Ten of these a year will carry the shaft of a tether reel that overhangs a sloping plate.

The datum is the plate's upper face, on the shaft's axis. The plate is 3 mm thick, with a 32.3 mm hole and four 4.5 mm holes on a 43 mm circle at 45°. A slip hub turns 2 mm above it. The housing hangs below.

The shaft runs in two sealed 6002 bearings (15 x 32 x 9), 5 to 14 mm and 30 to 39 mm below the datum, with a 19 mm collar between them. Their inner rings are 20.4 mm across outside. A cap with four M4 threads on the same 43 mm circle closes the lower end and must keep the bearings in. One set of M4 x 45 screws from above should hold everything.

The spool weighs 1.5 kg, centred 95 mm above the datum; allow 5 g. A motor limits you to 45 mm radius. It works indoors, in dust.

At 5 g the spool pulls 74 N, 95 mm above the plate. With 25 mm between bearing centres, the upper one takes 74 x 129.5 / 25 = 383 N and the lower 309 N, so the two seats must be in line. The housing is turned from 6061 bar with both bearings in one 32 mm bore.

The bore enters from below and stops at a shoulder 5 mm under the datum. Above that a 27 mm throat backs the outer ring by 2.5 mm and stays clear of the inner one. The body ends at 39.1 mm, so the cap leaves the bearings 0.1 mm of play and doesn't squeeze them.

A 32 mm spigot, 2.5 mm high, centres the housing in the plate and ends below its upper face, clear of the slip hub. The body is 54 mm across, which leaves 3.25 mm of metal on both sides of the four 4.5 mm screw holes.

CAD program (FreeCAD, mm):

```python
"""Reel housing."""

import math

import FreeCAD as App
import Part
from FreeCAD import Vector


def polar(radius, angle):
    return radius * math.cos(math.radians(angle)), radius * math.sin(math.radians(angle))


def circle(d, count, start=45):
    """Spots on a bolt circle."""
    return [polar(d / 2, start + 360 * k / count) for k in range(count)]


CLEAR = {3: 3.4, 4: 4.5, 5: 5.5, 6: 6.6, 8: 9}  # ISO 273 medium
EDGE = 0.5  # lead-in chamfers
PLATE_T = 3
REEL_BEARING, REEL_BEARING_ZS = (15, 20.4, 32, 9), (-39, -14)  # 6002
REEL_HOUSING_D = 54
REEL_HOUSING_END = -39.1
REEL_SPIGOT = 32
REEL_THROAT = 27
REEL_HOUSING_SCREWS = circle(43, 4)


def chamfered(half_section):
    """Corners are (radius, z); a third number chamfers that corner."""
    spots = [Vector(corner[0], 0, corner[1]) for corner in half_section]
    points = []
    for k, corner in enumerate(half_section):
        here = spots[k]
        near = [spots[(k + step) % len(spots)] for step in (-1, 1)]
        points += [here + (other - here).normalize() * corner[2] for other in near] if len(corner) > 2 else [here]
    return points


def turned(*half_section):
    points = chamfered(half_section)
    face = Part.Face(Part.makePolygon(points + points[:1]))
    return face.revolve(Vector(0, 0, 0), Vector(0, 0, 1), 360)


def bore(shape, d, z0, z1, spots=((0, 0),)):
    return shape.cut([Part.makeCylinder(d / 2, z1 - z0, Vector(x, y, z0)) for x, y in spots])


def reel_housing_outside():
    return [(REEL_HOUSING_D / 2, REEL_HOUSING_END, EDGE), (REEL_HOUSING_D / 2, -PLATE_T, EDGE), (REEL_SPIGOT / 2, -PLATE_T), (REEL_SPIGOT / 2, -EDGE, EDGE)]


def reel_housing_inside():
    seat, shoulder = REEL_BEARING[2] / 2, REEL_BEARING_ZS[1] + REEL_BEARING[3]
    return [(seat, REEL_HOUSING_END, EDGE), (seat, shoulder), (REEL_THROAT / 2, shoulder), (REEL_THROAT / 2, -EDGE)]


housing = turned(*reel_housing_outside(), *reel_housing_inside()[::-1])
housing = bore(housing, CLEAR[4], REEL_HOUSING_END, -PLATE_T, REEL_HOUSING_SCREWS)

result = housing
Part.show(result)
```
